- Closes the top or bottom of a hot-air duct that draws out of a cabinet as a cassette. One piece should do for both.
- Datum: the duct's axis, and the rear face of a frame crossbar below it.
- Side plates: inner faces 280 to each side, edges 250 above and below the axis. These edges slide on runners.
- Air face of the lid: 235 from the axis, in line with the fan's rails, which end 483.5 ahead of the datum.
- Crossbar: M5 threads in its rear face, 267 below the axis, 150 to each side.
- Load: the runners carry the cassette; the lid's rear edge resists 100 N rearwards.
- Air to about 145 °C, with heaters near 450 °C in view.
- 360 a year.

Heat rules out paint and zinc here, and the lid carries little, so it is bare 430 stainless, 1 mm thick, laser cut and folded on three sides. All folds point away from the air.

The side folds are 14 deep and lie against the side plates for spot welding. They stop 1 short of the plates' edges, so the runners touch only the plates. The front edge starts 1.5 behind the fan's rails, which continue the duct wall forwards.

The rear fold is 42 deep and reaches down behind the crossbar, with two 5.5 mm holes 32 from the air face. A rearward pull of 100 N bends it by 100 × 32 = 3200 N·mm. If only 75 mm of fold works at each screw, the stress is 128 MPa. Turned over, the same lid closes the top, where its screw holes stay empty.

The part in CadQuery (millimetres):

```python
"""Cassette lid, as it lies at the bottom: z = 0 is its air face, 235 below the duct's axis, and y = 440 is the crossbar's rear face."""

import cadquery as cq

RIGHT, BACK, UP = cq.Vector(1, 0, 0), cq.Vector(0, 1, 0), cq.Vector(0, 0, 1)
LEFT = cq.Vector(-1, 0, 0)


def both(v):
    return [-v, v]


THIN = 1
PLATE = 2
CLEAR = {3: 3.4, 4: 4.5, 5: 5.5, 6: 6.6, 8: 9, 10: 11, 12: 13.5}
DEPTH = 900
TUBE = 50
POST_Y = (DEPTH - TUBE) / 2
BEARER = 30
BULKHEAD_Y = -80
FAN_RAIL_H = 35
DUCT_X, DUCT_Z, CASSETTE_Z = 280, 235, 250
CASSETTE_FRONT, CASSETTE_REAR = BULKHEAD_Y + 3, POST_Y + BEARER / 2 + THIN  # the side plates' front and rear edges
CASSETTE_L, CASSETTE_Y = CASSETTE_REAR - CASSETTE_FRONT, (CASSETTE_REAR + CASSETTE_FRONT) / 2
BEARER_DROP = CASSETTE_Z + PLATE + BEARER / 2
CASSETTE_SCREWS = both(150)


def bend_radius(t):
    """Inside: one punch folds all the sheet, and bars bend on their thickness."""
    return max(t, PLATE)


def setback(t):
    return bend_radius(t) + t


def flange(way, reach, length, depth, t, middle=(0, 0)):
    """Folds an edge of a sheet that lies under z = 0 down; reach is to the outer face."""
    s = setback(t)
    return (
        cq.Workplane(cq.Plane(origin=(*middle, 0), xDir=way, normal=way.cross(UP)))
        .moveTo(reach - s, -t)
        .lineTo(reach - s, 0)
        .threePointArc((reach - s + s * 0.5**0.5, -s + s * 0.5**0.5), (reach, -s))
        .lineTo(reach, -depth)
        .lineTo(reach - t, -depth)
        .lineTo(reach - t, -s)
        .threePointArc(
            (reach - s + bend_radius(t) * 0.5**0.5, -s + bend_radius(t) * 0.5**0.5),
            (reach - s, -t),
        )
        .close()
        .extrude(length / 2, both=True)
    )


width, length, middle = 2 * (DUCT_X - setback(THIN)), CASSETTE_L - FAN_RAIL_H - setback(THIN), (0, CASSETTE_Y + (FAN_RAIL_H - setback(THIN)) / 2)

lid = cq.Workplane("XY").center(*middle).rect(width, length).extrude(-THIN)
for way in (LEFT, RIGHT):
    lid = lid.union(flange(way, DUCT_X, length, CASSETTE_Z - DUCT_Z - 1, THIN, middle))
lid = lid.union(flange(BACK, CASSETTE_REAR, width, BEARER_DROP - DUCT_Z + 10, THIN))

holes = (
    cq.Workplane("XZ")
    .pushPoints([(x, DUCT_Z - BEARER_DROP) for x in CASSETTE_SCREWS])
    .circle(CLEAR[5] / 2)
    .extrude(-CASSETTE_REAR)
)
lid = lid.cut(holes)

result = lid
```
